This plate closes the end of a carriage's box-shaped side beam, and is what the carriage runs against at the end of its rails.

- Datum: the beam's lower edge, at its middle.
- The beam's end shows a bottom plate 30 thick and a top plate 20 thick, both 400 wide. The top plate's upper face is at 200.
- Two webs 12 thick stand between them, their inner faces 158 from the middle.
- A rubber buffer 80 across meets the plate at a height of 100. The drives can push with 22 kN, in the worst case on one buffer alone.
- At one end of the carriage a distance sensor looks at the same spot, which must be flat and square to the travel.
- The beam's end must be closed against dirt. The bottom plate stays open for a wheel, 150 wide and 380 long, from 60 behind the end. Free space outside: 40.
- Four a year, for use in a heated hall.

A flat plate, 400 x 200, covers the beam's end to its outer edges and can be welded to both plates and both webs. That closes the end and holds all four together; the box stays open only below, at the wheel.

Thickness is the one thing to settle. The buffer presses in the middle of a field 316 wide and 150 high that is held on all sides. For 22 kN on a spot 80 across, the formulas for a clamped plate give about 90 MPa under the buffer and at most 155 along the edges, at 12 thick. S355 has a good margin on that, so the plate needs no rib behind it. At 6 thick the stress would be four times as high and the plate would yield.

It is laser-cut from the same 12 plate as the webs, without holes, and painted with the frame. The plain outer face serves both the buffer and the sensor.

The model, in FreeCAD:

```python
"""Nose plate, drawn lying flat: y is the height over the beam's lower edge, and z points out of the beam's end."""

import FreeCAD as App
import Part
from FreeCAD import Vector

TRUCK_W = 400
WEB_T = 12
LOWER_Z = (165, 635)
NOSE_Z = 435


def make_nose_plate():
    return Part.makeBox(TRUCK_W, LOWER_Z[1] - NOSE_Z, WEB_T, Vector(-TRUCK_W / 2, 0, 0))


result = make_nose_plate()
Part.show(result)
```
